This part stands on the deck of a small tracked vehicle and carries one side of the rear idler axle. It is also where the builder sets track tension.

Measure from the deck surface and the part's outer face. The axle is 3 mm steel, turns slowly, and sits 12 mm up. An idler hub of 6.4 mm diameter runs 0.3 mm outside the face. The wooden deck has two 1.5 mm pilot holes, 7.6 mm apart lengthways and 5.2 mm inboard of the face. The axle must be adjustable by 1.2 mm each way from the middle of that pair, then stay put.

If someone holds a track while the motor runs, the axle pulls forward on this part with up to 63 N. Inboard, stay within 12 mm of the face to clear the battery box. Dry indoor use; 100,000 a year.

Adjustment and fixing share the same screws. The foot, 15 × 9.5 × 1.8 mm, has two slots 2.4 mm wide with 2.4 mm of travel. The builder draws the bracket back until the track is taut and tightens two 2.2 mm pan-head screws. Under the 63 N pull the clamp may slip; the slot ends then stop it, and the tension has to be set again.

The upright is 2.2 mm thick and narrows to a 4 mm radius round the 3.2 mm axle hole. A 0.6 mm recess on the inner face leaves a 1 mm rim. At the foot of the recess the pull bends a section about 14.3 wide and 1.6 thick: 63 × 9.2 / 54.5 = 11 MPa, well inside what ABS bears.

It is moulded in ABS. One slide from the inner side forms both the hole and the recess, while the slots are in line with the mould's opening.

The model, in build123d:

```python
"""Idler bracket. Origin on the deck under the axle, at the outer face; y inward."""

from math import acos, atan2, cos, degrees, hypot, radians, sin, tan
from build123d import *

AXLE_HEIGHT = 12  # sprocket shaft and idler axle above the deck
AXLE_HOLE = 3.2
DRAFT = 0.6
SMALL_CLEAR = 2.4
BRACKET_Y, BRACKET_L, BRACKET_T, BRACKET_TOP_R, BRACKET_EDGE = 28.5, 15, 2.2, 4, 0.4
BRACKET_FOOT_W, BRACKET_FOOT_T, BRACKET_RIB, BRACKET_RECESS = 9.5, 1.8, 1, 0.6
BRACKET_SCREW_X, BRACKET_SCREW_Y = 3.8, 23.3  # both screws: half their spacing, and their distance from the vehicle's middle; BRACKET_Y is the outer face's
TENSION = (-0.8, 1.6)  # the brackets slide so far on their slots: from 1.5 less to 3 more length of track
TENSION_TRAVEL = TENSION[1] - TENSION[0]


def turned(x, y, angle):
    """The point (x, y) turned about the origin."""
    c, s = cos(radians(angle)), sin(radians(angle))
    return x * c - y * s, x * s + y * c


def lean(height):
    """What the draft takes off a wall of that height."""
    return abs(height) * tan(radians(DRAFT))


def bracket_outline():
    with BuildSketch() as outline:
        toe, rise = BRACKET_L / 2 - lean(BRACKET_FOOT_T), AXLE_HEIGHT - BRACKET_FOOT_T
        touch = turned(BRACKET_TOP_R, 0, degrees(acos(BRACKET_TOP_R / hypot(toe, rise)) - atan2(rise, toe)))
        with BuildLine():
            right, left = (touch[0], AXLE_HEIGHT + touch[1]), (-touch[0], AXLE_HEIGHT + touch[1])
            Polyline(left, (-toe, BRACKET_FOOT_T), (-BRACKET_L / 2, 0), (BRACKET_L / 2, 0), (toe, BRACKET_FOOT_T), right)
            ThreePointArc(right, (0, AXLE_HEIGHT + BRACKET_TOP_R), left)
        make_face()
    return outline.sketch


def bracket_recess():
    with BuildSketch() as recess:
        add(bracket_outline())
        offset(amount=-BRACKET_RIB)
        with Locations((0, BRACKET_FOOT_T + BRACKET_RIB)):
            Rectangle(2 * BRACKET_L, AXLE_HEIGHT - BRACKET_FOOT_T - BRACKET_RIB - BRACKET_TOP_R / 2, align=(Align.CENTER, Align.MIN), mode=Mode.INTERSECT)
        with Locations((0, AXLE_HEIGHT)):
            Circle(BRACKET_TOP_R - BRACKET_RIB, mode=Mode.SUBTRACT)
    return recess.sketch


height = AXLE_HEIGHT + BRACKET_TOP_R
with BuildPart() as bracket:
    with BuildSketch(Plane.XZ):
        add(bracket_outline())
    extrude(amount=-BRACKET_FOOT_W)
    with BuildSketch(Plane.YZ):
        Polygon((0, 0), (BRACKET_FOOT_W, 0), (BRACKET_FOOT_W - lean(BRACKET_FOOT_T), BRACKET_FOOT_T), (BRACKET_T, BRACKET_FOOT_T),
                (BRACKET_T - lean(height), height + 1), (lean(height + 1), height + 1), align=None)
    extrude(amount=BRACKET_L, both=True, mode=Mode.INTERSECT)
    outer_face, foot_top = bracket.faces().sort_by(Axis.Y)[0], bracket.faces().filter_by(Axis.Z).sort_by(Axis.Z)[-1]
    fillet(outer_face.edges().filter_by(lambda e: e.center().Z > 0.1) + foot_top.edges().sort_by(Axis.Y)[-1:], BRACKET_EDGE)
    with BuildSketch(Plane.XZ.offset(BRACKET_RECESS - BRACKET_T)):
        add(bracket_recess())
    extrude(amount=-BRACKET_T, mode=Mode.SUBTRACT)
    with BuildSketch(Plane.XZ):
        with Locations((0, AXLE_HEIGHT)):
            Circle(AXLE_HOLE / 2)
    extrude(amount=-BRACKET_T, mode=Mode.SUBTRACT)
    # slots: the bracket is drawn back until the track is taut, and its screws are tightened
    with BuildSketch():
        with Locations([(k * BRACKET_SCREW_X, BRACKET_Y - BRACKET_SCREW_Y) for k in (-1, 1)]):
            SlotCenterToCenter(TENSION_TRAVEL, SMALL_CLEAR)
    extrude(amount=BRACKET_FOOT_T, mode=Mode.SUBTRACT)

result = bracket.part
```
